The bed of a food printer is pulled by a toothed belt. A block hangs under the bed's carrier plate with the belt in a shallow groove; this part presses the belt into it.

- Datum: the carrier's underside, distances downward, and the block's flat face.
- Block: 40 mm long and 28 mm high. Two M3 threads, 6.5 mm down, 7 mm to each side of the middle.
- Belt: 15 mm wide, its centre 18 mm down. It stands 0.4 mm proud of the groove before it is clamped.
- The belt's other run is 18 mm away, and must stay clear of this part and its screw heads.
- A stalled motor pulls on the belt with 380 N. It must not slip; count on a friction of 0.3 at each face.
- Only the block may bear on the carrier.
- 300 a year.

To hold 380 N between two faces at 0.3, the belt must be pressed with 380 / 0.6 = 633 N. Both screws lie on one side of the belt, so the jaw works as a lever and is bent at the screw line: 633 x 11.5 = 7300 N mm.

In 3 mm plate, 40 mm long less two 3.4 mm holes, the section modulus is 50 mm³ and the stress 146 MPa. S235 takes that. The screws need about 1000 N each, which suits M3.

The jaw is a flat laser-cut blank, 40 x 27 mm, zinc-plated. It matches the block's length, so that the belt is gripped all along its groove. It starts 1 mm below the carrier, so that it can't hold the block off its seat. With 3 mm heads it takes up 6 of the 18 mm between the two runs.

The model, in FreeCAD:

```python
"""Feed clamp jaw, drawn upside down: z counts downward from the carrier's underside, and y = 0 is the block's flat face."""

import FreeCAD as App
import Part
from FreeCAD import Vector

Y = Vector(0, 1, 0)


def grid(xs, ys):
    return [(x, y) for x in xs for y in ys]


def both(size, middle=0):
    return middle - size, middle + size


PLATE_T = 3
M3 = 3
CLEAR = {M3: 3.4}
CLAMP_L = 40
CLAMP_JAW_HOLES = grid(both(7), [6.5])
FEED_CLAMP_H = 28


def clamp_plate(height):
    plate = Part.makeBox(CLAMP_L, PLATE_T, height - 1, Vector(-CLAMP_L / 2, 0, 1))
    corners = [e for e in plate.Edges if e.BoundBox.YLength > PLATE_T / 2]
    plate = plate.makeFillet(2, corners)
    holes = [Part.makeCylinder(CLEAR[M3] / 2, PLATE_T, Vector(x, 0, z), Y) for x, z in CLAMP_JAW_HOLES]
    return plate.cut(holes)


jaw = clamp_plate(FEED_CLAMP_H)

result = jaw
Part.show(result)
```
